On top of a packaging robot, an air cylinder swings a small aluminium lever through 19° to push a catch. Design the pivot it swings on.

The lever has a 10 mm reamed bore and is 24 mm high. Its underside must run 10 mm above the robot's aluminium top plate, which is 12 mm thick and has an M6 thread through it at the pivot. The lever must turn freely when everything is tightened, yet not lift off; a standard 12 mm washer may sit on top. Cylinder and catch together push sideways with up to 150 N, halfway up the lever. The air is dry, nobody oils the joint, and the lever moves only when an operator presses a button. One per robot, 300 robots a year.

The pivot is one turned sleeve that an M6 screw clamps to the plate. The screw pulls on the sleeve and not on the lever, so the lever stays free as long as the sleeve keeps its length. That limits the screw to 3 Nm, with threadlocker. It then pulls with about 3 / (0.2 x 0.006) = 2500 N, or 110 MPa on the 23 mm² that the chamfers leave of the sleeve's upper end. The usual 10 Nm for an M6 would put 370 MPa there. Half-hard C360 can yield from about 170 MPa, so the end would crush and the lever could jam.

The foot is 16 mm across and 10 mm high, which sets the lever's height. Above it the journal is 9.95 mm across, 0.05 mm under the lever's bore, and 24.2 mm long. That leaves the lever 0.2 mm of end play under the 12 mm washer. A 6.6 mm bore passes the screw and leaves a wall of 1.7 mm.

At 150 N the bore sees 150 / (10 x 24) = 0.6 MPa, so no separate bush is needed. The sleeve is brass C360, turned and parted off from bar. Its nickel plating runs dry against the aluminium lever, which the low pressure and the rare strokes allow.

The part in FreeCAD (millimetres):

```python
"""Latch post."""

import FreeCAD as App
import Part
from FreeCAD import Vector

EDGE = 0.5  # lead-in chamfer; all other edges are broken by hand and drawn sharp
CLEAR = {3: 3.4, 4: 4.5, 5: 5.5, 6: 6.6, 8: 9}

POST_BASE = 10
POST_D = 10
LEVER_H = 24

length = POST_BASE + LEVER_H + 0.2
base_r = 16 / 2
post_r = (POST_D - 0.05) / 2
bore_r = CLEAR[6] / 2

# a thin wall takes smaller chamfers
chamfer = min(EDGE, round((post_r - bore_r) / 4, 1))

# Outside from the lower end up, then the bore back down, as (r, z)
outside = [
    (base_r - chamfer, 0),
    (base_r, chamfer),
    (base_r, POST_BASE - chamfer),
    (base_r - chamfer, POST_BASE),
    (post_r, POST_BASE),
    (post_r, length - chamfer),
    (post_r - chamfer, length),
]
inside = [
    (bore_r + chamfer, length),
    (bore_r, length - chamfer),
    (bore_r, chamfer),
    (bore_r + chamfer, 0),
]

points = [Vector(r, 0, z) for r, z in outside + inside]
section = Part.Face(Part.makePolygon(points + points[:1]))

result = section.revolve(Vector(0, 0, 0), Vector(0, 0, 1), 360)
Part.show(result)
```
